Each leg of a 30 kVA three-phase dry-type transformer needs a load-side winding that gives 120 V from a core making 3 V a turn; we need 6,000 a year. It is wound on an insulating tube 65 mm wide and 139 mm deep outside, with 4.5 mm corners, between supports 204 mm apart in height, and the supply winding that goes over it leaves 18.5 mm of room at each side of the tube, 3.7 mm of it for both windings to bulge into, but more at front and rear. Its start joins a 12 x 4 mm riser and its finish an 8 mm round lead, both leaving downward at the front, and it carries 83.3 A continuously in 40 °C air without a fan, and 2 kA for 2 s in a short circuit.

At 3 V a turn, 120 V takes 40 turns. They lie in two layers of 20, wound up the first and down the second, so start and finish both end at the bottom, where riser and lead leave.

The conductor is aramid-wrapped aluminium, two strands of 8 x 3.35 mm. That is 53.6 mm², or 83.3/53.6 = 1.6 A/mm². Copper of equal resistance would be thinner but twice as heavy, and the room does not call for it. One strand 6.7 mm thick would stretch 43% at its outer face round the tube's 4.5 mm corners; the inner 3.35 mm strand stretches 27%.

Each layer builds 7.2 mm. At the sides only 0.4 mm is left between them for paper, so the winding takes 14.8 of the 18.5 mm, and the 3.7 mm for bulging stays free. At front and rear they stand 9.9 mm apart, for paper and a 9.5 mm air duct. The conductor crosses the front duct at the top, over a run of 28 mm.

Wrapped turns are 8.2 mm high, so 20 of them stack to 164 mm. As a helix, a layer spans one turn more, 172 mm from end to end. Of the 204 mm, that leaves at least 16 mm at each end for insulation.

The model, in OpenSCAD:

```openscad
// Secondary winding.

$fn = 96;

LEG_W = 60;
STACK = 130;
WINDOW_H = 220;
TUBE_PLAY = 1;
TUBE_T = 1.5;
TUBE_R = 3;
WEDGE_T = 3;
BLOCK_T = 8;
MARGIN = 16;  // from each end of the winding to the support there
FILLER_L = 130;  // length of the strips that fill it
SECONDARY_FILLERS = [18, 22, 1];  // low and high height, slope in degrees
SECONDARY_T = 7.2;
PAPER_T = 0.4;
PAPER_R = 9;  // corner radius of the paper after the duct
DUCT = 9.5;  // air duct between two layers, at the front and at the back
CROSSOVER_RUN = 28;
BOTH = [-1, 1];
LOW = 0;
HIGH = 1;
COIL_H = WINDOW_H - 2 * BLOCK_T;
WINDING_H = COIL_H - 2 * MARGIN;
eps = 0.01;

// An outline of the coil (half width, half depth, corner radius), further out all round.
function grown(outline, by) = [for (size = outline) size + by];

// From the leg outward: inner outline of each paper (the tube is the first), and of the layer on it.
tube = [LEG_W / 2 + TUBE_PLAY, STACK / 2 + WEDGE_T, TUBE_R];
first_layer = grown(tube, TUBE_T);
wrapped = grown(first_layer, SECONDARY_T);
paper = [wrapped[0], wrapped[1] + DUCT, PAPER_R];
LAYERS = [first_layer, grown(paper, PAPER_T)];
LAYER_XS = [for (outline = LAYERS) outline[0] + SECONDARY_T / 2];

module rounded_outline(outline) {
    corner = outline[2];
    offset(r = corner)
        square([2 * (outline[0] - corner), 2 * (outline[1] - corner)], center = true);
}

module coil_ring(outline, thick) {
    difference() {
        rounded_outline(grown(outline, thick));
        rounded_outline(outline);
    }
}

// Leads from the first layer to the second, at the top of the front.
module crossover(thick) {
    run = CROSSOVER_RUN / 2;
    inner = LAYERS[0][1];
    outer = LAYERS[1][1];
    translate([0, 0, WINDING_H / 2])
        mirror([0, 0, 1])
            linear_extrude(thick)
                polygon([[-run, -inner], [-run, -inner - thick], [run, -outer - thick], [run, -outer]]);
}

// Its slanted face lies along the end turn of a layer. Origin: the middle of the level face.
module end_filler(sizes, which, thick) {
    height = sizes[which];
    rise = -BOTH[which] * FILLER_L / 2 * tan(sizes[2]);
    rotate([90, 0, 90])
        linear_extrude(thick + 2 * eps, center = true)
            polygon([
                [-FILLER_L / 2, 0],
                [FILLER_L / 2, 0],
                [FILLER_L / 2, height + rise],
                [-FILLER_L / 2, height - rise]
            ]);
}

// Each layer begins and ends at the front: its helix leaves a quarter of a turn's height free on one side, and three quarters on the other.
module filler_seats(which) {
    for (end = BOTH, k = [0, 1])
        translate([BOTH[which] * end * (k == 0 ? 1 : -1) * LAYER_XS[k], 0, end * COIL_H / 2])
            rotate([0, end > 0 ? 180 : 0, 0])
                children();
}

difference() {
    union() {
        linear_extrude(WINDING_H, center = true)
            for (outline = LAYERS)
                coil_ring(outline, SECONDARY_T);
        crossover(SECONDARY_T);
    }
    for (which = [LOW, HIGH])
        filler_seats(which)
            end_filler(SECONDARY_FILLERS, which, SECONDARY_T);
}
```
